Coolant reaches the front of this motor, and a rubber lip seal keeps it out. The shaft itself is too soft for the lip to run on. Distances run rearward from the mounting face.
- Shaft: 24 mm up to 0, then a 30 mm seat, ground to +0.002 to +0.011.
- Bearing: inner ring 40.3 across, with its front face at 14; the part may rest against it.
- Seal: for a 40 mm running surface, between 5 and 12; it is pushed on from the front after this part is in place.
- Pulleys occupy the shaft from 10 in front of the face outward.
- Speed 3,000 rpm. No coolant may creep along the shaft.
- 1,500 a year.

The lip rubs at π × 0.04 m × 50 /s = 6.3 m/s, with grit about, so the surface must be hard and ground. Bearing steel tube, 100Cr6, comes close to size; it is turned, hardened, and ground in the bore and where the lip runs.

The collar is pressed on with about 0.04 mm of interference over some 13 mm. That turns it with the shaft and closes the path along the seat. It stops against the bearing's inner ring at 14, and a 1 mm gap at the shaft's own step makes sure that it gets there. The rear end tapers to 36 mm, so it stays within the ring.

The running surface is 40 mm across and covers the seal's whole width. At the front the collar reaches 5 mm beyond the mounting face, with a 24.3 mm bore over the thinner shaft. That leaves 5 mm to the pulley. A chamfer there opens the lip as the seal slides on. The free lip is smaller than its running surface, and a 40 mm seal needs a start at about 37 mm; a chamfer from 39 mm would be 2 mm too wide there, and its front edge could cut the lip. So it rises from 37 to 40 mm over 4 mm, about 21°, and the running surface still begins 6 mm ahead of the seal.

CAD program (OpenSCAD, mm):

```openscad
// Seal collar.

$fn = 96;

LEAD_IN = 0.5;
PRESS = 0.04;
BEARING_FIT = 0.01;  // how far the shaft's seat is drawn over its nominal 30
FRONT_BEARING = [30, 62, 16, 40.3];  // 22,000 h at 3000 rpm under 1 kN of belt pull
FRONT_BEARING_AT = 14;
END_D = 24;
COLLAR_D = 40;
COLLAR_OUT = 5;
COLLAR_PLAY = 0.3;
LIP_LEAD_D = 37;  // the front chamfer starts smaller than the seal's free lip, and opens it
LIP_LEAD_L = 4;
SHOULDER_D = 36;

COLLAR_BORE = FRONT_BEARING[0] + BEARING_FIT - PRESS;
BORE_FLOOR = -1;
BORE_FILLET = 0.8;

// The half section, from [radius, z] points.
COLLAR_OUTSIDE = [
    [LIP_LEAD_D / 2, -COLLAR_OUT],
    [COLLAR_D / 2, LIP_LEAD_L - COLLAR_OUT],
    [COLLAR_D / 2, FRONT_BEARING_AT - 2],
    [SHOULDER_D / 2, FRONT_BEARING_AT]
];
COLLAR_INSIDE = [
    [COLLAR_BORE / 2 + LEAD_IN, FRONT_BEARING_AT],
    [COLLAR_BORE / 2, FRONT_BEARING_AT - LEAD_IN],
    for (i = [0 : 12])
        let (a = -90 * i / 12)
        [COLLAR_BORE / 2 - BORE_FILLET + BORE_FILLET * cos(a),
         BORE_FLOOR + BORE_FILLET + BORE_FILLET * sin(a)],
    [(END_D + COLLAR_PLAY) / 2, BORE_FLOOR],
    [(END_D + COLLAR_PLAY) / 2, -COLLAR_OUT]
];

module collar() {
    rotate_extrude()
        polygon(concat(COLLAR_OUTSIDE, COLLAR_INSIDE));
}

collar();
```
